- Fixed body of a spray head: carries the lever's hinge and the lock. Datum: pump axis, 2.4 mm above the housing's neck.
- Housing: 12.7 mm neck; 13.8 mm bead, underside at −3.8; flange at −6.0 with 2 mm keys front and rear, 1.1 high, out to radius 8.3.
- Seal ring, 12.7 mm across: squeezed against the frame at −1.2.
- Collar: 17.6 mm hole, top at −3.0.
- Stem: 5.3 mm, slides through; the 7.6 mm actuator descends to 3.7.
- Lock sleeve: 9.9 mm skirt from 0.2 to 10.2, barb 10.7 mm across at 8.2; 12.5 mm body above, to 22. Tab at front when open, 55° anticlockwise when locked. Skirt slots: 70° wide, centred 90° either side of the tab, to 2.8. Click nibs in line with the tab, to radius 5.25.
- Lever: 3.7 mm eyes, 18.3 behind, 26.6 up; cheeks 12.8 inside, 15.2 outside.
- Hinge pulls up 90 N; locked sleeve presses 110 N.
- 5 million yearly.

The hinge tries to tear this piece off the neck, so the snap comes first. It is PP, which flexes over the bead. A slot above the snap band leaves it hanging from a front and a rear post, and it catches 0.5 mm a side. The hinge pulls 18.3 mm behind the axis, and the band's front bears on the flange 7.5 mm ahead of it, so the rear post, 7.5 mm behind, takes 90 N × 25.8 / 15 = 155 N. It has about 7.4 mm²: 21 MPa, where PP yields at some 30 MPa. The bead bears about 0.8 mm inside the post's middle and bends it too: 155 N × 0.8 mm = 124 N·mm. Alone, the post would then reach about 100 MPa and yield; the band's hold round the neck takes a share that this sum can't give. So a trial moulding must hold a 90 N pull at the hinge before the production mould is cut. If a post yields, both must be thickened outward, for which the collar's hole leaves some 0.3 mm. Notches in the band take the keys.

A 13.4 mm tower, 10.2 high, carries the sleeve on its rim. Its bore has a groove for the barb, flared grooves for the nibs at both settings, and two 15° stops that work in the skirt's 70° slots: 70 − 15 = 55° of turn. A guide 3.5 mm high surrounds the stem and ends 0.2 mm under the actuator at full stroke.

The hinge arm is 6 mm wide, with 3.2 mm pockets that leave 1.4 mm side walls and limit sink above the tower's rim. Below the rim a solid foot would be some 5 mm thick, and would sink or hold voids and slow the moulding. So the foot has a recess 2 mm deep in each side, between the tower and a 1.4 mm back wall, which leaves a 2 mm web. Both recesses open sideways, like the slot above the snap band, so the same slides can draw them. They cost the foot about a tenth of its stiffness in bending, since the tower and the back wall stay. Each stops 2 mm below the rim, where the front pocket starts: the floor between them carries the arm's side walls, which stand outside the web. Bosses bring the 3.4 mm pins out to the cheeks: 45 N × 0.8 mm / 3.9 mm³ = 9 MPa. Their ends are bevelled to spread the lever's eyes.

The model, in FreeCAD, which still lacks any thickening of the posts:

```python
"""Frame."""

import math

import FreeCAD as App
import Part
from FreeCAD import Vector

WALL = 1.2
PLAY = 0.2  # between moulded pieces that move
RIM_Z = 24
GASKET_Z = RIM_Z + 15.2
GASKET_T = 1.5
FLANGE_Z = GASKET_Z + GASKET_T
FLANGE_T = 1.3
NECK_R, NECK_Z, BEAD_R, BEAD_Z, BAND_R, KEY_W, KEY_H = 6.35, 45.6, 6.9, 44.2, 8.3, 2, 1.1
SEAL_T = 1.5
SEAL_SQUEEZE = 0.3
STEM_R = 2.65
DECK_Z, CAP_R, CAP_H, CAP_ROUND = 48, 10.9, 2.7, 2
TOWER_R, TOWER_H = 6.7, 10.2
TOWER_BORE_R, CATCH_R, CATCH_H, GUIDE_R, GUIDE_H = 5.15, 5.42, 1.5, 3.6, 3.5
STOP_ARC, STOP_H, DETENT_AT, DETENT_R, DETENT_FLARE = 15, 2.6, 4.25, 1, 0.3
PIVOT_X, PIVOT_Z, PIN_D, ARM_W, EAR_R = 18.3, 74.6, 3.4, 6, 4.1
ARM_BACK = [(9.3, -1), (9.6, 3), (10.5, 6.1), (12, 9.3), (14.2, 12.5), (17.3, 15.6), (20.1, 17.8), (22, 20.3)]
ARM_TOP = [(12.8, 24.4), (10.4, 21.5), (8.4, 20.2), (7, 20.1), (5.9, 20.5)]
FRONT_POCKET = [(4, 10.2, 18.8), (11.2, 10.3, 18.7), (13, 13, 18.65), (15.8, 15.9, 18.6), (18.2, 17.8, 18.55)]  # x, from z, to z
TOP_POCKETS = [[(32, 13.8, 17.5), (19.8, 14.1, 17.35)], [(32, 19.1, 21.2), (22.5, 19.25, 21)]]  # z, from x, to x
POCKET_W, BOSS_R = 3.2, 2.6
FOOT_RECESS = [(5, -2), (7.7, -2), (8.15, 3), (9.1, 6.5), (9.8, 8.2), (5, 8.2)]  # x, z; the tower and the cap fill its front and bottom
FOOT_WEB = 2
LOCKED_AT, LOCK_TURN = 235, 55  # open, the tab points forward
SLEEVE_R = 6.25
SLEEVE_H = 11.8
HALF_W = 7.6
EYE_D = PIN_D + 0.3
ORIGIN, X, Y, Z = Vector(0, 0, 0), Vector(1, 0, 0), Vector(0, 1, 0), Vector(0, 0, 1)


def section(*points, y=0):
    """A closed outline in the XZ plane through (r, z) points."""
    return Part.makePolygon([Vector(r, y, z) for r, z in (*points, points[0])])


def revolve(outline, arc=360):
    """The solid that an outline sweeps about z."""
    return Part.Face(outline).revolve(ORIGIN, Z, arc)


def sector(inner_r, outer_r, z, height, middle, arc):
    """Part of a ring about z."""
    ring = revolve(section((inner_r, z), (outer_r, z), (outer_r, z + height), (inner_r, z + height)), arc)
    return ring.rotated(ORIGIN, Z, middle - arc / 2)


def centred_box(length, width, height, z):
    """A box that stands at z, centred on the z axis."""
    return Part.makeBox(length, width, height, Vector(-length / 2, -width / 2, z))


def inset(points, distance):
    """The corners of a counterclockwise outline, with its sides moved inward."""
    corners = []
    for before, here, after in zip(points[-1:] + points[:-1], points, points[1:] + points[:1]):
        a = math.atan2(here[1] - before[1], here[0] - before[0])
        b = math.atan2(after[1] - here[1], after[0] - here[0])
        reach, inward = distance / math.cos((b - a) / 2), (a + b + math.pi) / 2
        corners.append((here[0] + reach * math.cos(inward), here[1] + reach * math.sin(inward)))
    return corners


def tapered_pocket(rows):
    """A pocket along x through (x, from z, to z) rows, that narrows in y from the first row on."""
    lower = [(at, start) for at, start, end in rows]
    upper = [(at, end) for at, start, end in rows]
    profile = Part.Face(section(*lower, *reversed(upper), y=-POCKET_W)).extrude(Vector(0, 2 * POCKET_W, 0))
    first, last = rows[0][0], rows[-1][0]
    wide, narrow = POCKET_W / 2, (POCKET_W - 0.025 * abs(last - first)) / 2
    plan = Part.makePolygon([
        Vector(first, -wide, 0), Vector(last, -narrow, 0), Vector(last, narrow, 0), Vector(first, wide, 0),
        Vector(first, -wide, 0),
    ])
    return profile.common(Part.Face(plan).extrude(Vector(0, 0, 30)))


def arm_pockets():
    """The hinge arm's hollows: one open to the front, and two open to the top, with a web between them that ties the pins."""
    pockets = [tapered_pocket(FRONT_POCKET)]
    for rows in TOP_POCKETS:
        pockets.append(tapered_pocket(rows).mirror(ORIGIN, Vector(1, 0, -1)))  # swaps x and z
    return pockets


def hinge_arm():
    pivot_z, front = PIVOT_Z - DECK_Z, ARM_TOP[-1][0]

    def at(x, z):
        return Vector(x, -ARM_W / 2, z)

    def ear(angle):
        a = math.radians(angle)
        return at(PIVOT_X + EAR_R * math.cos(a), pivot_z + EAR_R * math.sin(a))

    back = Part.BSplineCurve()
    back.interpolate(Points=[*(at(*p) for p in ARM_BACK), ear(0)], InitialTangent=Z, FinalTangent=Z)
    top = Part.BSplineCurve()
    top.interpolate(Points=[at(*p) for p in ARM_TOP])
    corner = at(front, ARM_BACK[0][1])
    outline = Part.Wire([
        back.toShape(),
        Part.Arc(ear(0), ear(106), ear(212)).toShape(),
        Part.LineSegment(ear(212), at(*ARM_TOP[0])).toShape(),
        top.toShape(),
        Part.LineSegment(at(*ARM_TOP[-1]), corner).toShape(),
        Part.LineSegment(corner, at(*ARM_BACK[0])).toShape(),
    ])
    arm = Part.Face(outline).extrude(Vector(0, ARM_W, 0))
    arm = arm.makeFillet(0.5, [edge for edge in arm.Edges if not isinstance(edge.Curve, Part.Line)])

    # room for the lock sleeve
    room = Part.makeCylinder(SLEEVE_R + PLAY, SLEEVE_H, Vector(0, 0, TOWER_H))
    arm = arm.cut(room.rotated(ORIGIN, Z, 180))  # keeps the cylinder's seam away from the arm
    for pocket in arm_pockets():
        arm = arm.cut(pocket)
    # a recess in each side of the foot, against sink, with a web between them
    depth = (ARM_W - FOOT_WEB) / 2
    floor = inset(FOOT_RECESS, depth * math.tan(math.radians(1)))
    recess = Part.makeLoft([section(*FOOT_RECESS, y=ARM_W / 2), section(*floor, y=FOOT_WEB / 2)], True, True)
    arm = arm.cut(recess).cut(recess.mirror(ORIGIN, Y))

    boss_end = HALF_W - WALL - PLAY
    pin = revolve(section(
        (0, ARM_W / 2), (BOSS_R, ARM_W / 2), (EYE_D / 2 + 0.35, boss_end),
        (PIN_D / 2, boss_end), (PIN_D / 2, HALF_W), (0, HALF_W),
    ))
    pin = pin.rotated(ORIGIN, X, -90).translated(Vector(PIVOT_X, 0, pivot_z))
    bevel = Part.makePolygon([  # spreads the trigger's eyes
        Vector(PIVOT_X - PIN_D, y, pivot_z + z)
        for y, z in [(HALF_W, 0), (HALF_W, 2), (HALF_W - WALL, 2), (HALF_W, 0)]
    ])
    pin = pin.cut(Part.Face(bevel).extrude(Vector(2 * PIN_D, 0, 0)))
    return arm.fuse(pin).fuse(pin.mirror(ORIGIN, Y))


roof, bead, flange = NECK_Z + SEAL_T - SEAL_SQUEEZE - DECK_Z, BEAD_Z - DECK_Z, FLANGE_Z + FLANGE_T - DECK_Z
foot, catch_z = flange + PLAY / 2, TOWER_H - CATCH_H

frame = revolve(section(
    (0, roof), (NECK_R + 0.02, roof), (NECK_R + 0.07, foot + 0.8), (BEAD_R - 0.1, foot), (BAND_R - 0.1, foot), (BAND_R, roof),
    (CAP_R - 2, roof), (CAP_R - WALL, roof - 0.8), (CAP_R - WALL, -CAP_H), (CAP_R, -CAP_H), (CAP_R, 0), (TOWER_R, 0),
    (TOWER_R, TOWER_H - 0.7), (SLEEVE_R + 0.05, TOWER_H), (0, TOWER_H),
))
cap_edges = [
    edge for edge in frame.Edges
    if isinstance(edge.Curve, Part.Circle) and abs(edge.Curve.Radius - CAP_R) < 1e-4 and abs(edge.Curve.Center.z) < 1e-4
]
frame = frame.makeFillet(CAP_ROUND, cap_edges)
frame = frame.fuse(hinge_arm())

# this slot leaves a band that snaps under the housing's bead
frame = frame.cut(centred_box(2 * BEAD_R + PLAY, 2 * CAP_R, -CAP_H - bead, bead))
# notches for the housing's keys, under the band's two posts
frame = frame.cut(centred_box(2 * CAP_R, KEY_W + PLAY / 2, KEY_H, foot))

bore = revolve(section(
    (0, 0), (TOWER_BORE_R - 0.05, 0), (TOWER_BORE_R + 0.02, catch_z - 2), (CATCH_R, catch_z - 0.9), (CATCH_R, catch_z - 0.35),
    (TOWER_BORE_R + 0.02, catch_z), (TOWER_BORE_R + 0.03, TOWER_H - 0.6), (CATCH_R, TOWER_H), (0, TOWER_H),
))
frame = frame.cut(bore)

# on the -x side, so that the cone's seam faces the axis and stays out of the groove
detent = Part.makeCone(
    DETENT_R + DETENT_FLARE + 0.03, DETENT_R + DETENT_FLARE + 0.15, TOWER_H, Vector(DETENT_FLARE - DETENT_AT, 0, 0)
)
for side in (0, 180):  # the lock's end stops, and a flared detent groove for each of its two settings
    frame = frame.fuse(
        sector(GUIDE_R - PLAY, TOWER_BORE_R + PLAY, 0, STOP_H, side + LOCKED_AT + 90 - LOCK_TURN / 2, STOP_ARC)
    )
    for setting in (LOCKED_AT - LOCK_TURN, LOCKED_AT):
        frame = frame.cut(detent.rotated(ORIGIN, Z, side + setting))

frame = frame.fuse(Part.makeCone(GUIDE_R + 0.05, GUIDE_R, GUIDE_H))  # the stem's guide
frame = frame.cut(Part.makeCone(STEM_R + PLAY, STEM_R + 0.15, GUIDE_H - roof, Vector(0, 0, roof)))

result = frame.removeSplitter()
Part.show(result)
```
